We need the cover for the palm side of a prosthetic hand. Behind it lie gas tubes and clamps that a technician must reach, and a held bottle presses on it.

Datum: the wrist's centre; x toward the fingers, y toward the little finger, z toward the back of the hand.

- Opening in the palm, seen from the palm side, through (19, 1), (19, 45), (63, 45), (63, 18), (69, 10), (69, −12), (45, −12), (45, 1), rounded with R 2 at (19, 1) and R 3 at (69, −12); it runs out through the far flank. The seat is at z −11.
- The outside continues the palm's given skin.
- Palm bosses for 2.2 mm tapping screws at (27.5, 17) and (64.5, −1.2), and a bare post at (42.5, 17), all ending at z −11.
- The thumb's window: where y is below 1.5, nothing may lie under a plane from z −15.2 at x 45 to z −24 at x 69.
- Load: 9 N of grip and 5 N of weight, 14 N together.
- 20 a year.

A thin skin alone would bend between two screws that stand 41 mm apart, so the push has to be led to the palm's fixed points.

The cover is cut from the palm's own outer form, with 0.2 mm of play round the opening, and its skin is 2.2 mm thick. Ribs 3 mm wide rise from it to the seat at z −11. One joins the two screws. Two more cross the hand at x 42.5 and 54 and run out to the far flank, and the first of them widens to a 6 x 16 mm pad on the palm's post.

It is printed in ABS on its ribs and the far flank's rim, which end in one plane and make a natural bed. Between and beyond them the skin hangs clear of the bed, with free edges, so it needs supports, which are broken out from the inside. The screw heads sink in 4.8 mm counterbores down to z −13, which leaves 2 mm of plastic under them, and nothing stands out into the grip.

The part in CadQuery (millimetres):

```python
"""Palm hatch. Closes the palm side; its ribs take the push of what is held to the screws' bosses, a post and the far flank."""

import math
import cadquery as cq

GIMBAL = cq.Location((51, -22, -30.8), (0, 20, 0))
WINDOW_REAR, WINDOW_TOP, WINDOW_FAR = -18.5, 12.6, 23.5
BALL_Y, BALL_WIDTH = -27, 19
PALM = ((2, -23, 21, -17, 14.5, 2.2, 2.4, -4, 0), (10, -28.5, 26, -19, 16.5, 2.2, 2.6, -5, 2), (20, -33, 30, -20, 17.5, 2.2, 2.8, -7, 11),
        (32, -37, 33, -20, 17, 2.3, 3, -9, 19), (50, -39, 35, -18, 18, 2.4, 3.2, -9, 18), (63, -39, 36, -16, 19, 2.5, 3.5, -7, 14),
        (71, -39, 36, -15, 19, 2.7, 3.8, -4, 8.5), (79, -39, 36, -14.5, 17.3, 3, 4, -2, 0.5), (91, -39, 36, -14, 11, 3.1, 4, -2, 0))
HATCH = ((19, 1, 2), (19, 45, 0), (63, 45, 0), (63, 18, 0), (69, 10, 0), (69, -12, 3), (45, -12, 0), (45, 1, 0))
HATCH_TOP, HATCH_SEAT, HATCH_SCREWS = -11, -13, ((27.5, 17), (64.5, -1.2))
HATCH_WALL, HATCH_RIB, HATCH_RIB_X, HATCH_POST = 2.2, 3, (42.5, 54), (42.5, 17)
CLEAR = 2.4
COUNTERBORE = 4.8
BOSS = 6


def running(steps):
    """The running sums of the steps, from 0."""
    sums = [0]
    for step in steps:
        sums.append(sums[-1] + step)
    return sums


def last_within(values, limit):
    """The index of the last of the rising values that is not above the limit."""
    return sum(value <= limit for value in values) - 1


def section(row):
    """The outline across X of one row, in an upper and a lower half."""
    edges = []
    for side in (1, -1):
        fine = [skin_point(row, side * k * 180 / 400) for k in range(401)]
        run = running((b - a).Length for a, b in zip(fine, fine[1:]))
        spots = [(last_within(run, s := run[-1] * k / 12), s) for k in range(1, 12)]
        points = [fine[0], *(fine[i] + (fine[i + 1] - fine[i]) * ((s - run[i]) / (run[i + 1] - run[i])) for i, s in spots), fine[-1]]
        ways = [cq.Vector(0, 0, way * side * run[-1] / 12) for way in (1, -1)]
        edges.append(cq.Edge.makeSpline(points, tangents=ways, parameters=list(range(13)), scale=False))
    return cq.Wire.assembleEdges(edges)


def skin_point(row, turn):
    """A point of a row's outline: turn 0 on the thumb side, 90 on the back, -90 on the palm side."""
    x, y0, y1, z0, z1, n_back, n_palm, mid, ball = row
    cos, sin = (round(f(math.radians(turn)), 12) for f in (math.cos, math.sin))
    power = 2 / (n_back if sin > 0 else n_palm)
    y = (y0 + y1) / 2 - (y1 - y0) / 2 * math.copysign(abs(cos) ** power, cos)
    high = z1 - mid if sin > 0 else z0 - mid - ball * math.exp(-((y - BALL_Y) / BALL_WIDTH) ** 2)
    return cq.Vector(x, y, mid + high * abs(sin) ** power)


def blend(rows, stations, at):
    """The row at a station, on curves that pass through the rows and never overshoot them."""
    rates = [[(v - u) / (t - s) for u, v in zip(a, b)] for a, b, s, t in zip(rows, rows[1:], stations, stations[1:])]
    slopes = [rates[0], *([2 * p * q / (p + q) if p * q > 0 else 0 for p, q in zip(a, b)] for a, b in zip(rates, rates[1:])), rates[-1]]
    k = min(max(last_within(stations, at), 0), len(rows) - 2)
    h = stations[k + 1] - stations[k]
    t = (at - stations[k]) / h
    return tuple((1 + 2 * t) * (1 - t) ** 2 * a + t * (1 - t) ** 2 * h * p + t * t * (3 - 2 * t) * b + t * t * (t - 1) * h * q
                 for a, b, p, q in zip(rows[k], rows[k + 1], slopes[k], slopes[k + 1]))


def inset(rows, wall):
    """The rows of the face that lies a wall's thickness inside."""
    near = [(rows[max(k - 1, 0)], rows[min(k + 1, len(rows) - 1)]) for k in range(len(rows))]
    return [(r[0], *(r[i] + wall * math.hypot(1, (b[i] - a[i]) / (b[0] - a[0])) * (1 if i % 2 else -1) for i in range(1, 5)), *r[5:])
            for r, (a, b) in zip(rows, near)]


def body(rows, wall=0.0):
    """A smooth solid along X through rows; with wall, the room inside."""
    rows = inset(rows, wall)
    stations = running(math.hypot(b[0] - a[0], max(abs(v - u) for u, v in zip(a[1:5], b[1:5]))) for a, b in zip(rows, rows[1:]))
    loft = cq.Solid.makeLoft([section(blend(rows, stations, stations[-1] * k / 19)) for k in range(20)])
    return cq.Workplane(obj=loft)


def outline(corners, gap, depth):
    """A prism down from the hatch's top through corners (x, y, radius), a gap inside them."""
    prism = (
        cq.Workplane("XY", origin=(0, 0, HATCH_TOP))
        .polyline([(x, y) for x, y, _ in corners])
        .close()
        .offset2D(-gap, "intersection")
        .extrude(-depth)
    )
    for x, y, radius in corners:
        if radius:
            corner = cq.selectors.NearestToPointSelector((x, y, HATCH_TOP - depth / 2))
            prism = prism.edges("|Z").edges(corner).fillet(radius - gap)
    return prism


def thumb_window():
    corner = GIMBAL * cq.Location((WINDOW_REAR, -30, -30))
    return cq.Workplane(cq.Plane(corner)).box(40 - WINDOW_REAR, WINDOW_FAR + 30, WINDOW_TOP + 30, centered=False)


(x0, y0), (x1, y1) = HATCH_SCREWS
ribs = (
    cq.Workplane("XY")
    .moveTo((x0 + x1) / 2, (y0 + y1) / 2)
    .slot2D(math.hypot(x1 - x0, y1 - y0) + HATCH_RIB, HATCH_RIB, math.degrees(math.atan2(y1 - y0, x1 - x0)))
    .extrude(-40)
    .pushPoints([(x, 25) for x in HATCH_RIB_X])
    .rect(HATCH_RIB, 47)
    .extrude(-40)
    .pushPoints(HATCH_SCREWS)
    .circle(BOSS / 2 + 0.75)
    .extrude(-40)
    .pushPoints([HATCH_POST])
    .rect(6, 16)
    .extrude(-40)
)

clearance = cq.Workplane("XY").pushPoints(HATCH_SCREWS).circle(CLEAR / 2).extrude(-40)
counterbores = (
    cq.Workplane("XY", origin=(0, 0, HATCH_SEAT))
    .pushPoints(HATCH_SCREWS)
    .circle(COUNTERBORE / 2)
    .extrude(-40 - HATCH_SEAT)
)

hatch = (
    body(PALM)
    .intersect(outline(HATCH, 0.2, 30))
    .cut(body(PALM, HATCH_WALL).cut(ribs))
    .cut(thumb_window())
    .cut(clearance)
    .cut(counterbores)
)

result = hatch
```
